A drone carries slung loads from four points on its landing gear; this part is one of those points. Datum: the leg bolt, with x along the rail toward its middle and y up the leg.

- Two M5 bolts, at (0, 0) and (55, 0), pass through a plastic fitting and can clamp this part to its inner side.
- The fitting touches a flat part along the leg's barrel, which runs 45 mm up and down from the datum, and at the second bolt.
- The rail's barrel, 46 mm in diameter, lies along x.
- A shackle with an 8 mm pin hooks in below the rail.
- The pull is 500 N steady and 1,000 N in a jerk. It points mostly down but leans 39° away from the fitting.
- Wet, dirty, sprayed with chemicals. 480 a year.

The load leans out of plane, so bending decides the part, not tearing at the hole. A 3 mm plate of 7075, laser-cut, tumbled and anodised, stays flat and simple.

The 10 mm shackle hole is at (42, -38). Its edge is 10 mm below the rail's barrel, which leaves space for the shackle. There are 7 mm of metal around the hole.

In a jerk, 0.63 × 1,000 N acts sideways, 38 mm below the bolts: 24 N m. The plate is nearly 80 mm wide at the bolt line. Less holes and rounded corner, about 65 mm remain, so the mean stress across it is 24,000 / (65 × 3² / 6) = 246 MPa, about half of yield. The peaks beside the bolts are higher and need a pull test.

The same force tries to roll the plate off the fitting. A heel reaches 20 mm above the leg bolt and bears on the leg's barrel, which turns that into a pull on the bolts. All corners have a 10 mm radius.

The part in build123d (millimetres):

```python
"""Lifting eye."""

from functools import cache
from build123d import *

CLEAR = {3: 3.4, 4: 4.5, 5: 5.5, 6: 6.6, 8: 9}
PLATE_T = 3
RAIL_BOLT = 55
EYE_AT, EYE_D, EYE_RIM, EYE_HEEL = (42, -38), 10, 7, 16  # a lifting eye behind each tee


def cut_rounds(places, d):
    with Locations(*places):
        Circle(d / 2, mode=Mode.SUBTRACT)


@cache
def make_lifting_eye():
    """On both bolts of a tee."""
    rim = EYE_D / 2 + EYE_RIM
    with BuildPart() as part:
        with BuildSketch() as outline:
            Polygon((-rim, EYE_HEEL + 4), (rim, EYE_HEEL + 4), (RAIL_BOLT + rim, 4), (EYE_AT[0] + rim, EYE_AT[1] - rim), (EYE_AT[0] - rim, EYE_AT[1] - rim), (-rim, -rim), align=None)
            fillet(outline.vertices(), 10)
            cut_rounds([(0, 0), (RAIL_BOLT, 0)], CLEAR[5])
            cut_rounds([EYE_AT], EYE_D)
        extrude(amount=PLATE_T)
    return part.part


result = make_lifting_eye()
```
